A monitor and keyboard hang from a pivot in front of a machine, and this arm carries that pivot. It runs level from the front of a steel post, 60 mm wide with its corners rounded to a 12 mm radius, to a rounded steel nose, 60 mm wide and 120 mm high. The post's face and the nose's rear edge are 780 mm apart, and the pivot axis is 30 mm beyond that edge. With a hand leaning on the keyboard, 320 N pulls down at the pivot, together with a moment of 130 Nm. The console swings through a quarter turn, so that moment bends the arm at one end of the swing and twists it at the other. We build 100 a year.

The load both bends and twists, so the arm is a closed section: a straight length of 60 x 120 mm rectangular tube in S235. Its sides lie flush with those of post and nose, and it is welded all round at both ends. Sawn square at 780 mm, it would touch only the middle 36 mm of the post's face, and at the rounded corners its side walls would stop 4 to 12 mm short of the steel. So that end is laser-cut to the post's shape, with the side walls 4 mm longer (784 mm in all) and the top and bottom walls curved to the 12 mm radius, and all four walls meet the post.

Bending is worst with the console swung forward: 320 N x 0.81 m + 130 Nm = 389 Nm at the post. With a 3 mm wall the section modulus is about 31,500 mm³, so the stress is 12 N/mm². Twisting gives 130,000 / (2 x 57 x 117 x 3) = 3 N/mm².

Strength would allow less, but a monitor that bobs is tiring to look at. The tall side stands upright, and the arm's end sinks by only about 0.2 mm under the full load. A 3 mm wall is also thick enough to weld without burning through, with fillets above and below at the post, groove welds where the side walls meet its rounded corners, and butt welds at the flush nose.

CAD program (FreeCAD, mm):

```python
"""Console arm, drawn standing on end: z = 0 is its end at the nose, z runs toward the post, and y is up in the machine."""

import FreeCAD as App
import Part
from FreeCAD import Vector


def rounded_bar(width, height, radius, length):
    """A solid bar from z = 0 up, its long edges rounded."""
    bar = Part.makeBox(width, height, length, Vector(-width / 2, -height / 2, 0))
    return bar.makeFillet(radius, [e for e in bar.Edges if e.BoundBox.ZLength > length / 2])


def box_tube(width, height, wall, length):
    """A hollow section from z = 0 up."""
    outside = rounded_bar(width, height, 2 * wall, length)
    inside = rounded_bar(width - 2 * wall, height - 2 * wall, wall, length)
    return outside.cut(inside)


POST = (60, 120)
POST_R = 12  # the post's rounded corners
BEAM_FACE = 110
CONSOLE_Y = -820
NOSE_T = 3
SPAN = BEAM_FACE - POST[1] - CONSOLE_Y - POST[0] / 2  # from the nose to the post's face
SIDE_REACH = 4  # the side walls run on to the post's rounded corners

arm = box_tube(*POST, NOSE_T, SPAN + SIDE_REACH)

# the post's outline, to which this end is laser-cut
post = rounded_bar(*POST, POST_R, 2 * POST[1])
post.Placement = App.Placement(
    Vector(0, POST[1], SPAN + POST[1] / 2), App.Rotation(Vector(1, 0, 0), 90)
)
arm = arm.cut(post)

result = arm
Part.show(result)
```
